For the nose and the weapon's hub we need a short fastener that goes in from outside, only so far, and is held by a cross hole: in the nose at its far end, in the hub under its stop and again midway.

Take the outer grid plane as zero, depth inward. In the nose, from 0 to 8 mm there is a beam with a 4.9 mm round hole; its outer mouth has a recess 6.2 mm in diameter with its floor at 0.9 mm. From 8 to 16 mm is another round hole of 4.9 mm. From 16 to 24 mm comes a cross hole that grips: arms 1.86 mm wide, one pair of tips 4.70 mm apart, the other 4.82 mm.

In the hub there is no recess, and zero lies 0.9 mm outside the first piece. From 0.9 to 4.9 mm there is a thin plate with the same cross hole, to 12.9 mm a beam with a 4.9 mm round hole, and to 16.9 mm a second such plate. Beyond it the end stands free.

Nothing may stand above zero by more than 0.1 mm or reach below 24 mm. Each takes about 15 N of shear in a hit. It's pressed in by hand, often, and mustn't scrape the cross hole. The robot has ten, so 50,000 a year.

The gripping hole fixes the section: a cross 4.78 mm across with 1.84 mm arms. That is 0.08 mm tight on the 4.70 mm tips and 0.02 mm free on the flanks. The same cross slides through both round holes.

A round stop, 6.1 mm in diameter and 0.9 mm high, drops into the 6.2 mm recess and ends level with the grid plane. In the hub it stops against the first plate's face. The far end is at 23.9 mm. Its tips and flanks have a 0.3 mm chamfer, so it finds the cross hole without scraping.

The section is about 14 mm², so 15 N of shear makes 1 MPa. Grip and wear decide the material, and acetal slides well and keeps its edges.

It lies in the mould's parting with one pair of arms along the pull, and is gated at the free end, away from the stop.

The part in CadQuery (millimetres):

```python
"""Stop axle 3."""

import math
import cadquery as cq

PITCH = 8.0
BEAM_H = 7.8
RECESS_DEEP = 0.8
AXLE, AXLE_ARM = 4.78, 1.84  # an axle is pushed into a cross hole by hand, and runs in a round one
AXLE_SHORT = 0.2
AXLE_LEAD = 0.3
STOP_D = 6.1
SEAT = (PITCH - BEAM_H) / 2 + RECESS_DEEP  # from a grid plane to the floor of a recess


def turned(points):
    return cq.Workplane("XZ").polyline(points).close().revolve(360, (0, 0, 0), (0, 1, 0))


def cross(d, arm):
    r, a = d / 2, arm / 2
    x = math.sqrt(r**2 - a**2)
    return (
        cq.Workplane("XY")
        .moveTo(x, -a)
        .threePointArc((r, 0), (x, a))
        .lineTo(a, a)
        .lineTo(a, x)
        .threePointArc((0, r), (-a, x))
        .lineTo(-a, a)
        .lineTo(-x, a)
        .threePointArc((-r, 0), (-x, -a))
        .lineTo(-a, -a)
        .lineTo(-a, -x)
        .threePointArc((0, -r), (a, -x))
        .lineTo(a, -a)
        .close()
    )


n = 3
stop = STOP_D

axle = (
    cross(AXLE, AXLE_ARM)
    .extrude(-(n * PITCH - AXLE_SHORT / 2))
    .faces("<Z")
    .edges()
    .chamfer(AXLE_LEAD)  # tips and flanks lead in
)

result = axle.union(
    turned([(0, 0.03), (stop / 2, 0), (stop / 2, 0.02 - SEAT), (0, -SEAT - 0.05)])
)
```
